- **Task:** brings the left little finger's press to the G sharp hinge, on the other side of a flute's body.
- **Datum:** hinge axis; x along the body toward the foot, y across it to the far side, z up but tipped 20° that way. All in mm.
- **Hinge:** a tube of 3.8 outside, along x. The part may use x = −1.5 to 1.5 there.
- **Body tube:** radius 9.9, centre at y 9.9, z −9.3.
- **Other hinge tubes, 3.8 across:** at y −2.2, z 4.7 and y 4.2, z 8.3. Pass beneath the second.
- **Beside the neck:** from y 4 to 10, a lug and a spring tip of the next key leave x = −1.55 to 1.3 free.
- **Key cups:** at y = 19 they leave x = −3.75 to 2.25 free.
- **Finger:** lands about x −14, y 33, z −7.
- **Travel:** 11° down, ended by a 1.5 mm cork on the body.
- **Load:** 20 N at the finger, without bending.
- **Foundry:** bronze only. 1,000 a year.

The path is a double bend: under one hinge tube, up over the body, between two cups and down to a touch set off to one side. Investment casting in phosphor bronze gives that shape in one piece, with a hub bored 3.9 mm that is silver-soldered to the hinge tube.

The sideways touch governs the section. A 20 N press 14 mm off the bar twists the neck by 280 N·mm, on top of bending. There is little room along x but some in height, so the neck is 2.4 mm wide and 4.0 mm deep. It bears about 100 MPa, and an estimated 120 MPa beside the cork, against roughly 140 MPa at yield.

Between the cups the bar widens to 3.8 mm and keeps about 1 mm clear on each side. Past them it spreads into a sloping touch some 2 mm thick. A small flat pad underneath, nearly 16 mm from the axis, takes the cork and meets the body squarely at the end of travel.

CAD program (FreeCAD, mm):

```python
"""G sharp lever."""

import math

import FreeCAD as App
import Part
from FreeCAD import Vector

TUBE_D = 19.8
TUBE_R = TUBE_D / 2
LOW = (13.6, -27)  # G sharp axle
G_LIFT = 11
EYE_D = 5.8
EYE_W = 2.8
EYE_HOLE = 3.9
EDGE = 0.7
CORK_L = 3
CORK_T = 1.5
FOOT_R = TUBE_R + CORK_T
G_FOOT = 50
G_LEVER_FRAME = 20  # the G sharp lever reaches round to the far side; its neck is deep, as the offset touch twists it
G_LEVER_ROWS = [(0, -1.2, 1.2, -1.9, 2.3), (5, -1.3, 1, 1.4, 5.5), (10, -1.2, 1.2, 3.4, 7.4), (15, -2.6, 1.2, 4.2, 7.6), (20, -2.6, 1.2, 2.1, 5.8),
                (25, -2.8, 1.1, -2.6, 1.4), (28.5, -6, 0, -5.3, -1.9), (31.5, -14, -2, -7.8, -5), (34.5, -17, -6, -10.8, -8), (36.6, -16, -11, -12.7, -10.9)]


def turned(angle):
    """A turn about x."""
    return App.Placement(Vector(0, 0, 0), App.Rotation(Vector(1, 0, 0), angle))


def at(x, angle, radius=0):
    """A frame at x whose z points out from the bore at that angle."""
    return App.Placement(Vector(x, 0, 0), App.Rotation()) * turned(-angle) * App.Placement(Vector(0, 0, radius), App.Rotation())


def on(axle, x=0, angle=None):
    """A frame on an axle, with z along its posts, or at another angle."""
    return at(x, axle[1], axle[0]) * turned(0 if angle is None else axle[1] - angle)


def swung(hinge, angle):
    """Turns what is on a hinge the way that a finger presses it."""
    return hinge * turned(-angle) * hinge.inverse()


G_LEVER_KEY = on(LOW, angle=G_LEVER_FRAME)
G_STOP = swung(on(LOW), -G_LIFT) * at(0, G_FOOT, FOOT_R)


def drilled(d, length):
    """A round hole along x."""
    return Part.makeCylinder(d / 2, length, Vector(-length / 2, 0, 0), Vector(1, 0, 0))


def block(place, length, width, height):
    """A box that stands on a place."""
    box = Part.makeBox(length, width, height, Vector(-length / 2, -width / 2, 0))
    box.Placement = place
    return box


def eye(d=EYE_D, width=EYE_W):
    disc = Part.makeCylinder(d / 2, width, Vector(-width / 2, 0, 0), Vector(1, 0, 0))
    return disc.makeFillet(EDGE, [e for e in disc.Edges if isinstance(e.Curve, Part.Circle)])


def faired(rows, steps=3):
    """More rows between the given ones, on curves that never overshoot them."""
    rates = [[v - u for u, v in zip(a, b)] for a, b in zip(rows, rows[1:])]
    slopes = [rates[0], *([2 * p * q / (p + q) if p * q > 0 else 0 for p, q in zip(a, b)] for a, b in zip(rates, rates[1:])), rates[-1]]
    return [[u + t * p + t * t * (3 * (v - u) - 2 * p - q) + t ** 3 * (p + q - 2 * (v - u)) for u, v, p, q in zip(*rows[k:k + 2], *slopes[k:k + 2])]
            for k in range(len(rates)) for t in (step / steps for step in range(steps))] + [rows[-1]]


def section(y, x0, x1, z0, z1):
    """A rounded rectangle across y."""
    r = 0.4 * min(x1 - x0, z1 - z0)
    corners = [(x1 - r, z0 + r, -90), (x1 - r, z1 - r, 0), (x0 + r, z1 - r, 90), (x0 + r, z0 + r, 180)]
    arcs = [
        [Vector(x + r * math.cos(math.radians(a)), y, z + r * math.sin(math.radians(a))) for a in (start, start + 45, start + 90)]
        for x, z, start in corners
    ]
    edges = []
    for last, arc in zip(arcs[-1:] + arcs[:-1], arcs):
        edges += [Part.LineSegment(last[-1], arc[0]).toShape(), Part.Arc(*arc).toShape()]
    return Part.Wire(edges)


def lever(rows):
    """A smooth bar through rounded sections."""
    wires = [section(*row) for row in faired(rows)]
    return Part.makeLoft(wires, True, False, False, 8)


def eyed(*shapes, bore=EYE_HOLE):
    """Shapes cast as one, with the seat of a hinge tube."""
    body = shapes[0]
    for shape in shapes[1:]:
        body = body.fuse(shape)
    return body.cut(drilled(bore, 2 * EYE_D))


result = eyed(eye(), lever(G_LEVER_ROWS), block(G_LEVER_KEY.inverse() * G_STOP, 2.2, CORK_L, 1.2))
Part.show(result)
```
